We need the front skirt of a figure's head that looks like a robot floor cleaner, 335 mm across. It covers the front half of the circle.

Heights are from the head's underside. The top skin begins at 52.5. A floor plate 330 mm across fills the bottom 2 mm. A smoked window pane sits against the skirt's inner face, from 31 to 52 high and over 141.5° of arc; as much of it as possible should show, up to its top edge. A mounting ring also bears on the inner face, from 2 to 10 high. That face is at radius 165.5. Outside, the skirt carries a rubber strip and two thin trim pieces.

Staff turn the head by its rim, which takes about 6 N. It stands in sun and rain and is painted white. Ten a year.

A half ring of constant radius is a flat strip once unrolled. I laser cut it from 2 mm ABS, about 523 by 52 mm, and bend it hot over a form. It needs no mould, and the window's notch is cut while the strip is flat.

The outside lies at radius 167.5 and the inside at 165.5, where pane and ring bear. At 52 mm high it leaves a 0.5 mm seam under the top skin.

The notch spans 136° and is 13 mm deep, open at the top. Against the pane that leaves an 8 mm lap at each end and along the sill, enough for glue. Its lower corners are rounded by 10 mm, which avoids a sharp notch where the strip changes height. At each end the strip keeps its full height over 22°. The other pieces are glued on, so no screw shows.

The part in CadQuery (millimetres):

```python
"""Bumper."""

import math
import cadquery as cq

HEAD_R = 167.5
HEAD_SEAM = 52
SHEET_T = 2
BUMPER_ARC = 180
WINDOW_ARC = 136
WINDOW_H = 13
WINDOW_CORNER = 10


def polar(r, degrees):
    return r * math.cos(math.radians(degrees)), r * math.sin(math.radians(degrees))


def band(inner, outer, arc, z=0):
    """A sector of a ring, centred on the front."""
    ends = [[polar(r, -90 + way * arc / 2) for way in (-1, 0, 1)] for r in (inner, outer)]
    return (
        cq.Workplane("XY", origin=(0, 0, z))
        .moveTo(*ends[0][0])
        .threePointArc(ends[0][1], ends[0][2])
        .lineTo(*ends[1][2])
        .threePointArc(ends[1][1], ends[1][0])
        .close()
    )


sill = HEAD_SEAM - WINDOW_H
notch = (
    band(HEAD_R - 2 * SHEET_T, HEAD_R + SHEET_T, WINDOW_ARC, sill)
    .extrude(2 * WINDOW_H)
    .faces("<Z")
    .edges("%LINE")
    .fillet(WINDOW_CORNER)
)

result = band(HEAD_R - SHEET_T, HEAD_R, BUMPER_ARC).extrude(HEAD_SEAM).cut(notch)
```
